Before an embroidery machine cuts its thread, something must hold the needle thread against the rim of the hook's basket. This small part does so, on the end of a solenoid's plunger.

- Plunger: 4 mm in diameter, with an M2.5 thread in its end face. It is guided and keeps its angle.
- The hook's axis is parallel to it, 19.25 mm away.
- The basket's rim lies between radius 11 and 14.45 mm from that axis, 3 mm behind the plunger's end face. The plunger pulls back by 2.8 mm. Its solenoid is held in a plain bore by a set screw, and can be clamped further back.
- The bobbin case, radius 11 mm, is pulled out forwards past this part at every bobbin change.
- Force up to 3 N, once at each trim.
- Thread slides over it and must not snag or fray.
- One a machine, 200 a year.

Reach is the only critical size. The tip ends 7.45 mm from the plunger's axis, which is 11.8 mm from the hook's. The bobbin case therefore passes with 0.8 mm to spare, and the tip still covers 2.65 mm of the rim.

A flat plate is enough, but not if it starts 3 mm from the rim: when the plunger is pulled back, the plate's rear face would stop 0.2 mm short. Embroidery thread is only about 0.2 mm thick and flattens under tension, so it would slip through. The solenoid is therefore clamped 0.5 mm further back, with a 2.5 mm gauge between the plate and the rim at rest. The plate would then meet even the bare rim with 0.3 mm of the plunger's 2.8 mm left, so it grips a flattened thread and takes up the slight end play of basket and hook. The plate is laser-cut from 1.5 mm stainless steel, which needs no plating that thread could wear through, then tumbled and polished so that no edge catches.

The plate is 7 mm wide round its 2.9 mm screw hole and narrows to 2 mm at the tip, with rounded corners all round. The narrow tip covers only a short stretch of rim. With 3 N at such a short lever, strength doesn't matter.

The model, in CadQuery:

```python
"""Picker finger. Closes on the basket's rim and holds the needle thread for a trim; it stays outside the bobbin case's way. Its origin is on the plunger."""

from math import hypot
import cadquery as cq

CLEAR = {2.5: 2.9, 3: 3.4, 4: 4.5, 5: 5.5, 6: 6.6, 8: 9}
HOOK_Z = 747.8
BOBBIN_CASE_R = 11
PICKER_AT = (-11, 732)

tip = hypot(PICKER_AT[0], HOOK_Z - PICKER_AT[1]) - BOBBIN_CASE_R - 0.8

# the solenoid is clamped so that z = 0 lies 2.5 from the rim at rest
finger = (
    cq.Workplane("XY")
    .polyline([(-3.5, -3.5), (1.5, -3.5), (tip, -1), (tip, 1), (1.5, 3.5), (-3.5, 3.5)])
    .close()
    .extrude(1.5)
)
finger = finger.edges("|Z").filter(lambda e: abs(e.Center().x - 1.5) < 0.01).fillet(3)
finger = finger.edges("|Z and <X").fillet(3.4)
finger = finger.edges("|Z and >X").fillet(0.9)
finger = finger.faces(">Z").workplane(origin=(0, 0, 0)).hole(CLEAR[2.5])

result = finger
```
